Three idler gears in a robot's gearbox run side by side on this fixed stud. Their distance from the gears they drive must be adjustable by 0.2 mm either way, from outside, with the gearbox closed.

Measured forward from the floor of the gear room:
- Case wall: 9 mm thick, with a 12 mm reamed hole. An O-ring lies round the hole in a groove of 17.2 mm outside diameter. Outside there is a flat of 30 mm round the hole.
- Bearings: 15 mm bore, at 3–14, 18–29 and 33–44, with 4 mm spacers after each; all slide on from the front.
- Lid: a 14 mm hole from 48 to 57.
- Load: up to 5.3 kN across the stud at the front bearing, less than 1 kN at the others.

It runs in oil, and oil must not leak along it. Yearly need: 100.

To shift the gears from outside I make the stud an eccentric. Its two ends turn in case and lid, and the 15 mm journal between them is ground 0.2 mm off their centre. Turning the stud moves all three idlers together.

Behind the wall it ends in an M10 thread with a 3 mm cross hole: a pin through the hole turns the stud to its setting, and a nut then locks it. The nut draws a 24 mm collar, 3 mm thick, against the floor. The collar covers the O-ring and also sets the first bearing's place.

The front end is 14 mm. The journal stands at least 7.3 mm from the ends' axis all round, so the bearings pass over that end.

The front bearing's 5.3 kN acts 13.5 mm from the lid's support and bends the journal with about 53 N m, or 160 MPa. Plain C45 bar bears that. The stud is turned, and only the journal needs grinding.

The model, in CadQuery:

```python
"""Idler stud. Its journal is ground off centre, so that turning it sets the idlers into the gears they drive.

It lies along z, the lid toward +z; the floor of the gear room is at z = 136.
"""

import math
import cadquery as cq

LEAD_IN = 0.5
SNUG = 0.02


def stepped(start, outside):
    """Half section (r, z) of a turned piece from rows of (diameter, level where it ends); outer corners get a lead-in."""
    corners, section, z0 = [], [], start
    for d, z1 in outside:
        corners += [(d / 2, z0), (d / 2, z1)]
        z0 = z1
    corners += [(0, z0), (0, start)]

    for a, b, c in zip(corners[-1:] + corners, corners, corners[1:] + corners[:1]):
        convex = (b[0] - a[0]) * (c[1] - b[1]) > (b[1] - a[1]) * (c[0] - b[0])
        size = min(LEAD_IN, math.dist(a, b) * 0.4, math.dist(b, c) * 0.4)
        if convex and b[0] and size > 0.1:
            section += [tuple(q + (p - q) * size / math.dist(n, b) for p, q in zip(n, b)) for n in (a, c)]
        else:
            section.append(b)
    return section


IDLER_BEARING_BORE = 15
MOTOR_WALL = 127
GEAR_FLOOR = 136
LID_FACE = 183
GEAR_PLANE = {"J6": 138, "J5": 153, "J4": 168}
STUD_THROW = 0.2
STUD_ENDS = (12, 14)
STUD_NUT = 10
STUD_COLLAR = 24

STUD_THREAD, STUD_JOURNAL = (MOTOR_WALL - 18, MOTOR_WALL + 1), (GEAR_PLANE["J6"] + 1, LID_FACE)
IDLER_STUD = stepped(
    STUD_THREAD[0],
    [
        (STUD_NUT, STUD_THREAD[1]),
        (STUD_ENDS[0] - SNUG, GEAR_FLOOR),
        (STUD_COLLAR, STUD_JOURNAL[0]),
        (IDLER_BEARING_BORE + 2 * STUD_THROW + 0.1, STUD_JOURNAL[1]),
        (STUD_ENDS[1] - SNUG, LID_FACE + 9),
    ],
)

stud = cq.Workplane("XZ").polyline(IDLER_STUD).close().revolve(360, (0, 0), (0, 1))

journal_cut = (
    cq.Workplane("XY", origin=(0, 0, STUD_JOURNAL[0]))
    .circle(IDLER_BEARING_BORE)
    .moveTo(STUD_THROW, 0)
    .circle(IDLER_BEARING_BORE / 2)
    .extrude(STUD_JOURNAL[1] - STUD_JOURNAL[0])
)

# a pin turns it before its nut is tightened
stud_eye = cq.Workplane("YZ", origin=(0, 0, STUD_THREAD[0] + 4)).circle(3 / 2).extrude(STUD_NUT, both=True)

result = stud.cut(journal_cut).cut(stud_eye)
```
